Round the nose of a driverless truck runs a rubber safety edge that stops it on contact. The rubber needs a firm back along its whole length, or it will not switch; that back is your part.

The rubber is 20 mm deep and stands from z 55 to 85 above the floor. Its outer face follows the corners x, y (365, ±455), (25, ±455), (−78, ±328) and (−160, 0), rounded by 110 mm at the four corners and by 880 at the nose. It is glued on. Eleven clips on top also hold it, each with an M4 screw 8 mm long through 1.5 mm of sheet, at 0, 222, 386, 546, 654 and 764 mm to each side of the middle.

Inside, a level S235 plate, 5 mm thick, carries the part from z 64 to 69.

At worst the drive pushes the truck against a post with 3.2 kN. Floors are washed. 300 a year.

The rubber wants a smooth, upright face 30 mm high, and flat bar has one already. I bend a 30 × 8 mm bar of S235 across its thin side: 90 mm outside at the four corners and 860 at the nose, which are the rubber's own less its 20 mm depth. One piece has no joint for the switching strip to ride over.

8 mm is set by the clips. An M4 thread tapped down into the top edge keeps 2 mm of steel at each side. The eleven holes are blind, threaded 9 mm deep, so the 6.5 mm of screw below the clip never bottoms.

Strength follows easily. The bar stands 16 mm above the carrier plate. If the whole 3.2 kN pressed there on 100 mm of length, 8 mm above the plate on average, it would bend with 24 MPa.

The rim is welded to the plate, then both are powder coated against wash water.

The part in CadQuery (millimetres):

```python
"""Bumper rim."""

import cadquery as cq
import math

PITCH = {3: 0.5, 4: 0.7, 5: 0.8, 6: 1, 8: 1.25, 10: 1.5, 12: 1.75, 16: 2}
SIDES = (-1, 1)


def beside(points, gap):
    """The polyline that runs at a gap to the left of this one."""
    ways = [(cq.Vector(*b) - cq.Vector(*a)).normalized() for a, b in zip(points, points[1:])]
    lefts = [cq.Vector(-w.y, w.x) for w in [ways[0], *ways, ways[-1]]]
    return [(cq.Vector(*p) + (a + b) * (gap / (1 + a.dot(b)))).toTuple()[:2] for p, a, b in zip(points, lefts, lefts[1:])]


def rounded_line(points, radii):
    """A polyline whose corners are rounded, each by its own radius."""
    points = [cq.Vector(*p) for p in points]
    line = cq.Workplane("XY", origin=(0, 0, BUMPER_Z[0])).moveTo(points[0].x, points[0].y)
    for a, p, b, r in zip(points, points[1:], points[2:], radii):
        u, v = (a - p).normalized(), (b - p).normalized()
        half = u.getAngle(v) / 2
        start, end = p + u * (r / math.tan(half)), p + v * (r / math.tan(half))
        middle = p + (u + v).normalized() * (r / math.sin(half) - r)
        line = line.lineTo(start.x, start.y).threePointArc((middle.x, middle.y), (end.x, end.y))
    return line.lineTo(points[-1].x, points[-1].y)


def blind_thread(d, deep):
    """A blind tapped hole with its deeper core hole and the drill's point, from z = 0 down."""
    core, end = (d - PITCH[d]) / 2, -deep - 3 * PITCH[d]
    outline = [(0, 0), (d / 2, 0), (d / 2, -deep), (core, -deep), (core, end), (0, end - 0.6 * core)]
    return cq.Workplane("XZ").polyline(outline).close().revolve(360, (0, 0), (0, 1))


BUMPER_LINE, BUMPER_RADII = [(365, 455), (25, 455), (-78, 328), (-160, 0)], (110, 880)  # the rubber's outer face
BUMPER_Z = (55, 85)
EDGE_T = 20
RIM_T = 8
EDGE_CLIP_AT = (0, 222, 386, 546, 654, 764)


def bumper_strip(inset):
    """A line that follows the bumper's outer face at an inset."""
    line = beside(BUMPER_LINE + [(x, -y) for x, y in BUMPER_LINE[-2::-1]], inset)
    corner, bow = (r - inset for r in BUMPER_RADII)
    return rounded_line(line, [corner, corner, bow, corner, corner])


def edge_clip_places():
    middle = bumper_strip(EDGE_T + RIM_T / 2).wire().val()
    spots = [0.5 + side * s / middle.Length() for s in EDGE_CLIP_AT for side in SIDES][1:]
    return [middle.positionAt(u).toTuple()[:2] for u in spots]


height = BUMPER_Z[1] - BUMPER_Z[0]
rim = bumper_strip(EDGE_T).close().extrude(height)
rim = rim.cut(bumper_strip(EDGE_T + RIM_T).close().extrude(height))

thread = blind_thread(4, 9).val()
threads = (
    cq.Workplane("XY", origin=(0, 0, BUMPER_Z[1]))
    .pushPoints(edge_clip_places())
    .eachpoint(lambda loc: thread.moved(loc), useLocalCoordinates=False)
)

result = rim.cut(threads)
```
